- Supports the upper run of a 276 mm wide conveyor belt between its two end rollers.
- Datum: middle of the conveyor, at the height of the roller axes; x along the belt, z up.
- Rollers: 32 in diameter, 1012 between axes. The belt's underside runs at z 16.
- Side profiles: 30 x 30, with inner faces 230 apart and tops at z 15. Their inner slots take M6 slot nuts at z 0.
- Load: packs of 5 kg, 300 long. The belt rubs on the bed for 16 hours a day.
- Surroundings: dry, with cardboard dust; packs may leak a little.
- Yearly need: 120.

The belt wears whatever it slides on, and a coating would rub through. Bare 304 stainless has nothing to lose and does not rust if a pack leaks.

One 2 mm sheet is laser cut and folded into a shallow channel, open downward. At 230 wide it fits between the side profiles, and its top lies level with theirs at z 15. The belt therefore has support across nearly its full width, 1 mm below its straight line. Under a 5 kg pack the sheet sags about 0.2 mm across the 230 span.

It is 962 long and ends 25 from each roller axis, which leaves 9 mm to the roller. The flanges are 28 high and stiffen the sheet lengthwise. Six M6 screws hold them, three a side at 440 spacing, and their holes are drilled after folding: 6.6 in diameter, 15 below the top, with the middle one of each side at half length. The program leaves them out.

CAD program (CadQuery, mm):

```python
"""Feed bed, modelled upside down: its top face is z = 0, which is the brief's z 15, and its flanges point to +z."""

import cadquery as cq

BED_SHEET = 2
FEED_Y = (-522, 490)
FEED_W = 290
FEED_SET = 25
# the bed's six screw holes are not modelled

length = FEED_Y[1] - FEED_Y[0] - 2 * FEED_SET
width = FEED_W - 60
height = 28
t = BED_SHEET

inside = (
    cq.Workplane("XY", origin=(0, 0, t))
    .box(length, width - 2 * t, height - t, centered=(True, True, False))
    .edges("|X and <Z")
    .fillet(t)
)

channel = (
    cq.Workplane("XY")
    .box(length, width, height, centered=(True, True, False))
    .edges("|X and <Z")
    .fillet(2 * t)
    .cut(inside)
)

result = channel
```
